Background: a warehouse robot backs onto its charger, and spring contacts on the charger press against two metal faces on the robot. This part is one of those faces.

What it has to do:
- Pass 15 A at 48 V to a cable lug on an M5 screw, behind an insulating plate.
- Meet a contact 10 mm wide and high that may land 10 mm to either side and 5 mm up or down.
- Stand proud of the insulating plate, so that the contact touches it first, but by no more than 2 mm.
- Let the contact slide across without catching.
- Stay put when rubbed, and not turn.

The plate is 130 × 35 mm and 15 mm thick, and can be pocketed and drilled to suit. Two pads sit on it, centred 76 mm apart.

Indoors, some dust. 600 a year.

The contact's scatter sets the face: it needs 2 × (5 + 10) = 30 mm across and 2 × (5 + 5) = 20 mm upright. The pad is 46 × 24 mm with 5 mm corners, which leaves the contact a margin on every side and 30 mm of insulation between the two pads.

Copper carries the current with little heat and keeps a good contact face. The pad is laser-cut from 5 mm sheet. Sunk 4 mm into the plate, it stands 1 mm proud, and the pocket's walls keep it from turning.

The M5 screw in the middle is the terminal and leads the current to the lug behind. Two M3 screws, 15 mm to each side, hold the pad even while the terminal is undone. All three holes are countersunk so that the heads lie flush and the contact slides over them. The M5 countersink is 2.9 mm deep, so 5 mm of copper leaves a sound edge below it.

The model, in FreeCAD:

```python
"""Charging pad."""

import FreeCAD as App
import Part
from FreeCAD import Vector

PAD_L = 46
PAD_H = 24
PAD_R = 5
PAD_T = 5
PAD_SCREW = 15
CLEAR = {3: 3.4, 4: 4.5, 5: 5.5, 6: 6.6, 8: 9}


def sunk(z, points, m, depth):
    """What the drills and countersinks take away."""
    d = CLEAR[m]
    sink = 2.24 * m
    sink_depth = (sink - d) / 2
    solids = []
    for x, y in points:
        solids.append(Part.makeCylinder(d / 2, depth, Vector(x, y, z - depth)))
        solids.append(Part.makeCone(d / 2, sink / 2, sink_depth, Vector(x, y, z - sink_depth)))
    return solids


PAD_SCREWS = [(-PAD_SCREW, 0), (PAD_SCREW, 0)]
PAD_BORES = sunk(PAD_T, [(0, 0)], 5, PAD_T) + sunk(PAD_T, PAD_SCREWS, 3, PAD_T)

pad = Part.makeBox(PAD_L, PAD_H, PAD_T, Vector(-PAD_L / 2, -PAD_H / 2, 0))
pad = pad.makeFillet(PAD_R, [e for e in pad.Edges if e.BoundBox.ZLength > PAD_T / 2])
for bore in PAD_BORES:
    pad = pad.cut(bore)

result = pad.removeSplitter()
Part.show(result)
```
